Closing the rear of a servo motor, this frame part supports the rear bearing and the customer's encoder at up to 120 °C. From the stator's end face, rearward, it meets the 79 mm stator (3 x 4 key at 60° out to radius 37.7), a 6201 bearing (32 outside, 5.5 to 15.5) whose outer ring must slide under 104 N of preload, an M35 x 1 retaining ring from 17.25 to 22, cover screws (M3 on 73 x 29) at 25, and a 70 mm encoder at 27 with M2.5 screws 43 apart at 90° and 270°. Four M4 bolts on 72 x 44, with 7 mm heads on lock washers 1.2 thick, clamp it and bond it electrically; an M3 earth screw sits at radius 27, 67.5°, a 17 x 19.5 lead grommet at 0°, wiring fills radii 24 to 34 up to 18.5 (above 16 it keeps outside radius 25 at the encoder screws), and 10 mm screw heads must pass the corners on a 90 circle; 12,000 a year.

The bearing's outer ring has to slide, so its bore is 32 H7 and runs right through the hub. The bell can therefore also be drawn off over the bearing. Behind the bore the M35 thread opens into a recess 37 mm across and 5 deep, which gives access to the retaining ring.

The part is die-cast in A380 for the yearly 12,000, with 0.9° of draft outside. Stator register and bearing bore are turned in one chucking; encoder seat and thread follow in the second.

The bolt heads sit in notches 5.5 mm deep. Each has a spot face 8.5 mm across, left bare of paint, because the bolts must bond the frame. On their 1.2 mm lock washers the 4 mm heads rise 5.2 mm, so in notches 5 mm deep they would stand 0.2 mm proud of the face at 25 and hold a flat cover off it. At 5.5 mm they lie 0.3 mm below that face. The encoder and earth threads get bosses on the inside, where the floor alone is thin. Channels at the corners keep inside radius 39.9, clear of the passing screw heads.

The model, in CadQuery:

```python
"""Rear bell."""

from math import atan2, cos, degrees, hypot, radians, sin, tan
import cadquery as cq

STOCK = 0.5  # on cast faces that are turned
LEAD_IN = 0.4
M2_5 = 2.5
M3 = 3
M4_CLEAR = 4.5
PITCH = {M2_5: 0.45, M3: 0.5}
FRAME = 80
STACK_D = 79
CLOCK_ANGLE, CLOCK_R, CLOCK_W, CLOCK_H, CLOCK_PLAY = 60, 37.7, 3, 4, 0.2  # the stator's key, which clocks it in the bell
CROWN_R, CROWN_W = 43.2, 52  # the upper and lower ridge
CHANNEL_R = 39.9  # floor of the corner channels, which clear the mounting screws
LUG_H, LUG_R, BLEND_R = 52.6, 3.8, 2.8  # the side lugs, which hold the tie bolts
LIP_L, LIP_GAP, LIP_INSET, LIP_DRAFT, LIP_R = 3, 20, 0.1, 4, 0.8
REGISTER_D = STACK_D + 0.06
ROOM_R, ROOM_DRAFT, CAST_R = 36.7, 1.7, 1
RIB_T, RIB_DRAFT, BOSS_DRAFT, ROOT_R = 2, 3, 2.5, 0.8
RIB_ANGLES = (135, 180, 225, 315)
TIE_PITCH = (72, 44)
TIE_ANGLE = degrees(atan2(TIE_PITCH[1], TIE_PITCH[0]))
REAR_L, REAR_DRAFT = 25, 0.9
SEAT_D, SEAT_H, SEAT_DRAFT = 70, 2, 5
TAB_R, TAB_W = 37, 4.2
RECESS_D, RECESS_DEPTH = 37, 5
REAR_TOP = REAR_L + SEAT_H
REAR_FLOOR, REAR_HUB_D, REAR_HUB_END, REAR_RIB_H = 22, 40.5, 4.5, 3
REAR_BEARING, REAR_BEARING_AT = (12, 32, 10), 5.5  # 6201
REAR_SEAT_D = REAR_BEARING[1] + 0.01
HEAD_NOTCH_R, HEAD_NOTCH_DEPTH = 4, 5.5  # the bolt heads rise 5.2 on their washers, and stay under the cover
SPOT_D, SPOT_STOCK = 8.5, 0.3  # bare seats for the tie bolts' lock washers, which bond the bells to each other
COVER_PITCH, COVER_TAP, COVER_SINK_D = (73, 29), 6, 3.6
ENCODER_PCD, ENCODER_TAP, ENCODER_BOSS_H = 43, 6.5, 6
EARTH_R, EARTH_ANGLE = 27, 67.5
BOSS_D, EARTH_BOSS_H = 6.6, 3
RETAINER_D = 35
GROOVE_X = (37.4, 39.7)  # sides of the grommet's groove, which pinches the bell's wall
GROMMET_RIM = 1.8
NOTCH_DRAFT = 2
REAR_GROMMET = (17, 19.5, 4)
Z_AXIS = (0, 0, 0), (0, 0, 1)


def slope(angle):
    return tan(radians(angle))


def polar(r, angle):
    return r * cos(radians(angle)), r * sin(radians(angle))


def beside(near, far):
    """Selects the sketch corners with near < |X| < far."""
    return (cq.selectors.BoxSelector((near, -FRAME, -1), (far, FRAME, 1))
            + cq.selectors.BoxSelector((-far, -FRAME, -1), (-near, FRAME, 1)))


def turned(points):
    """A section revolved about Z, from corners (r, z) or (r, z, fillet)."""
    section = cq.Sketch().polygon([p[:2] for p in (*points, points[0])])
    for r, z, radius in (p for p in points if len(p) == 3):
        section = section.reset().vertices(cq.selectors.NearestToPointSelector((r, z, 0))).fillet(radius)
    return cq.Workplane("XZ").placeSketch(section).revolve(360, (0, 0, 0), (0, 1, 0))


def tapped_hole(d, depth):
    """A tapped hole below z = 0, and the drilling under it."""
    core, drilled = d - PITCH[d], depth + 3 * PITCH[d]
    return turned([(0, 0), (d / 2, 0), (d / 2, -depth), (core / 2, -depth), (core / 2, -drilled), (0, -drilled - 0.3 * core)])


def bell_outline():
    """A round with a ridge above and below and a lug on each side; a channel stays open at each corner."""
    return (
        cq.Sketch()
        .circle(CROWN_R)
        .rect(CROWN_W, FRAME, mode="i")
        .circle(CHANNEL_R)
        .rect(FRAME, LUG_H)
        .clean()
        .vertices("<X or >X").fillet(LUG_R)
        .reset()
        .vertices(beside(CROWN_W / 2 - 0.1, FRAME / 2 - LUG_R - 0.1)).fillet(BLEND_R)
        .reset()
    )


def lips(inset):
    """The four lips that centre a bell on the stack, with their stock; they stand down from z = 0, and their ends are rounded."""
    outline = (
        cq.Sketch()
        .circle(CROWN_R - inset)
        .rect(CROWN_W - 2 * inset, FRAME - 2 * inset, mode="i")
        .vertices(beside(CROWN_W / 2 - inset - 0.1, FRAME)).fillet(BLEND_R)
        .reset()
        .circle(REGISTER_D / 2 - STOCK, mode="s")
        .rect(LIP_GAP, 2 * FRAME, mode="s")
    )

    def rounded(edge):
        c = edge.Center()
        return hypot(c.x, c.y) > REGISTER_D / 2 and abs(c.x) > LIP_GAP / 2 + 1

    return (
        cq.Workplane("XY")
        .placeSketch(outline)
        .extrude(LIP_L, taper=LIP_DRAFT)
        .faces(">Z").edges().filter(rounded).fillet(LIP_R)
        .mirror("XY")
    )


def clocking_slot():
    """Cast into the bell's shoulder at z = 0, for the stator's key"""
    outline = (
        cq.Sketch()
        .rect(2 * (CLOCK_R + 2 * CLOCK_PLAY - ROOM_R + 1), CLOCK_W + 2 * CLOCK_PLAY)
        .vertices().fillet(0.6)
        .reset()
    )
    return (
        cq.Workplane("XY", origin=(ROOM_R - 1, 0, -STOCK))
        .placeSketch(outline)
        .extrude(CLOCK_H + 1 + STOCK, taper=BOSS_DRAFT)
        .rotate(*Z_AXIS, CLOCK_ANGLE)
    )


def tongue(width, length, radius, lap=0.0):
    """The U-shaped outline of a grommet: from lap before the rim (z = 0) to its round end."""
    flare = length * slope(NOTCH_DRAFT) / 2
    foot, end = width / 2 + flare, width / 2 - flare
    return (
        cq.Sketch()
        .polygon([(-foot, -lap), (foot, -lap), (end, length), (-end, length), (-foot, -lap)])
        .vertices(">Y").fillet(radius - flare)
        .reset()
    )


def grommet_notch(grommet):
    """The notch in a bell's rim (z = 0), and the drafted flat behind it for the grommet's inner flange."""
    width, length, radius = grommet
    start, flat = GROOVE_X[0] - 4, GROOVE_X[0] + 0.1
    plane = cq.Workplane("YZ", origin=(start, 0, 0))
    behind = (
        cq.Workplane("XZ")
        .polyline([(start - 1, -2), (flat + 2 * slope(1), -2), (flat - (length + 2) * slope(1), length + 2), (start - 1, length + 2)])
        .close()
        .extrude(width, both=True)
    )
    flange = plane.placeSketch(tongue(width + 0.4, length + 0.2, radius, 1)).extrude(5).intersect(behind)
    opening = plane.placeSketch(
        tongue(width - 2 * GROMMET_RIM, length - GROMMET_RIM, radius - GROMMET_RIM, 1)
    ).extrude(8)
    return flange.union(opening)


def rib_end(edge):
    """Whether an edge is where the end of a rib meets the hub or the wall."""
    c = edge.Center()
    return (
        edge.Length() < REAR_RIB_H + 1
        and REAR_FLOOR - REAR_RIB_H - 0.1 < c.z < REAR_FLOOR + 0.1
        and REAR_HUB_D / 2 < hypot(c.x, c.y) < ROOM_R
        and any(abs(degrees(atan2(c.y, c.x)) % 360 - angle) < 5 for angle in RIB_ANGLES)
    )


def boss_root(edge):
    """Whether an edge is where an encoder boss meets the hub or the floor."""
    c = edge.Center()
    return (
        edge.geomType() != "LINE"
        and REAR_FLOOR - ENCODER_BOSS_H + 0.1 < c.z < REAR_FLOOR + 0.1
        and hypot(c.x, abs(c.y) - ENCODER_PCD / 2) < BOSS_D / 2 + 0.5
    )


def rear_casting():
    """The rear bell as it leaves the die, which parts at the face toward the stack."""
    top = REAR_TOP + STOCK
    hub_foot = REAR_HUB_D / 2 + (REAR_FLOOR - REAR_HUB_END) * slope(BOSS_DRAFT)
    seat, recess = REAR_SEAT_D / 2 - STOCK, RECESS_D / 2 - STOCK
    casting = (
        cq.Workplane("XY")
        .placeSketch(bell_outline())
        .extrude(REAR_L, taper=REAR_DRAFT)
        .union(lips(LIP_INSET))
        .union(cq.Workplane(obj=cq.Solid.makeCone(STACK_D / 2 - 0.3, STACK_D / 2 - 0.2, STOCK, cq.Vector(0, 0, -STOCK))))
    )

    # The encoder's seat, with a tab toward each bolt
    seat_outline = (
        cq.Sketch()
        .circle(SEAT_D / 2 + 0.1)
        .rect(2 * TAB_R, TAB_W, TIE_ANGLE)
        .rect(2 * TAB_R, TAB_W, -TIE_ANGLE)
        .clean()
    )
    casting = casting.union(
        cq.Workplane("XY", origin=(0, 0, REAR_L)).placeSketch(seat_outline).extrude(top - REAR_L, taper=SEAT_DRAFT)
    )

    # Notches for the bolt heads
    head_notches = (
        cq.Sketch()
        .rarray(TIE_PITCH[0] + 2 * HEAD_NOTCH_R, TIE_PITCH[1] + 2 * HEAD_NOTCH_R, 2, 2)
        .rect(4 * HEAD_NOTCH_R, 4 * HEAD_NOTCH_R)
        .reset()
        .vertices().fillet(HEAD_NOTCH_R)
        .reset()
    )
    casting = casting.cut(
        cq.Workplane("XY", origin=(0, 0, REAR_L - HEAD_NOTCH_DEPTH + SPOT_STOCK))
        .placeSketch(head_notches)
        .extrude(HEAD_NOTCH_DEPTH, taper=-BOSS_DRAFT)
    )

    # The room for end turns and splices, round the bearing hub
    casting = casting.cut(turned([
        (0, -STOCK), (ROOM_R, -STOCK), (ROOM_R - (REAR_FLOOR + STOCK) * slope(ROOM_DRAFT + 0.5), REAR_FLOOR, CAST_R), (hub_foot, REAR_FLOOR, CAST_R),
        (REAR_HUB_D / 2, REAR_HUB_END), (seat - 0.3, REAR_HUB_END), (seat + 0.6, REAR_FLOOR + STOCK),
        (recess - 0.3, REAR_FLOOR + STOCK, CAST_R), (recess, top), (0, top)]))

    # ribs
    rib_l, rib_flare = ROOM_R - REAR_HUB_D / 2, REAR_RIB_H * slope(RIB_DRAFT)
    rib = (
        cq.Workplane("XY", origin=((REAR_HUB_D / 2 + ROOM_R) / 2, 0, REAR_FLOOR - REAR_RIB_H))
        .rect(rib_l, RIB_T)
        .workplane(offset=REAR_RIB_H)
        .rect(rib_l + 2 * rib_flare, RIB_T + 2 * rib_flare)
        .loft()
    )
    ribs = cq.Workplane("XY").newObject([rib.rotate(*Z_AXIS, angle).val() for angle in RIB_ANGLES])
    casting = casting.union(ribs).edges().filter(rib_end).fillet(ROOT_R)

    # bosses
    boss = cq.Workplane(obj=cq.Solid.makeCone(
        BOSS_D / 2, BOSS_D / 2 + 0.4, ENCODER_BOSS_H, cq.Vector(ENCODER_PCD / 2, 0, REAR_FLOOR - ENCODER_BOSS_H)))
    for angle in (90, 270):
        casting = casting.union(boss.rotate(*Z_AXIS, angle))
    casting = casting.edges().filter(boss_root).fillet(ROOT_R)
    earth_boss = cq.Solid.makeCone(
        BOSS_D / 2, BOSS_D / 2 + 0.3, EARTH_BOSS_H, cq.Vector(*polar(EARTH_R, EARTH_ANGLE), REAR_FLOOR - EARTH_BOSS_H))

    return casting.union(cq.Workplane(obj=earth_boss)).cut(grommet_notch(REAR_GROMMET)).cut(clocking_slot())


THREAD_FLOOR = REAR_BEARING_AT + REAR_BEARING[2] + 0.5
REAR_BORES = [  # r, z from the seat to the end of the hub; the retainer's thread is drawn at its major diameter
    (RECESS_D / 2, REAR_TOP), (RECESS_D / 2, REAR_TOP - RECESS_DEPTH), (RETAINER_D / 2, REAR_TOP - RECESS_DEPTH), (RETAINER_D / 2, THREAD_FLOOR),
    (REAR_SEAT_D / 2 + LEAD_IN, THREAD_FLOOR), (REAR_SEAT_D / 2, THREAD_FLOOR - LEAD_IN),
    (REAR_SEAT_D / 2, REAR_HUB_END + LEAD_IN), (REAR_SEAT_D / 2 + LEAD_IN, REAR_HUB_END)]
REGISTER = [  # r, z of what is turned out between the lips
    (REGISTER_D / 2 + LEAD_IN, -LIP_L), (REGISTER_D / 2, LEAD_IN - LIP_L), (REGISTER_D / 2, 0), (ROOM_R - 1, 0), (ROOM_R - 1, -LIP_L)]

cover_hole = tapped_hole(M3, COVER_TAP).union(
    cq.Workplane(obj=cq.Solid.makeCone(0, COVER_SINK_D / 2, COVER_SINK_D / 2, cq.Vector(0, 0, -COVER_SINK_D / 2)))
).val()
encoder_hole = tapped_hole(M2_5, ENCODER_TAP).val()

bell = (
    rear_casting()
    .cut(cq.Workplane("XY", origin=(0, 0, REAR_TOP)).rect(2 * FRAME, 2 * FRAME).extrude(2 * STOCK))
    .cut(turned(REGISTER))
    .cut(turned([(0, REAR_TOP), *REAR_BORES, (0, REAR_HUB_END)]))
)
bell = (
    bell.copyWorkplane(cq.Workplane("XY", origin=(0, 0, REAR_L)))
    .rarray(*TIE_PITCH, 2, 2)
    .cboreHole(M4_CLEAR, SPOT_D, HEAD_NOTCH_DEPTH)
    .rarray(*COVER_PITCH, 2, 2)
    .cutEach(lambda loc: cover_hole.moved(loc), True)
)
bell = (
    bell.copyWorkplane(cq.Workplane("XY", origin=(0, 0, REAR_TOP)))
    .polarArray(ENCODER_PCD / 2, 90, 360, 2)
    .cutEach(lambda loc: encoder_hole.moved(loc), True)
    .pushPoints([polar(EARTH_R, EARTH_ANGLE)])
    .hole(M3)
)

result = bell
```
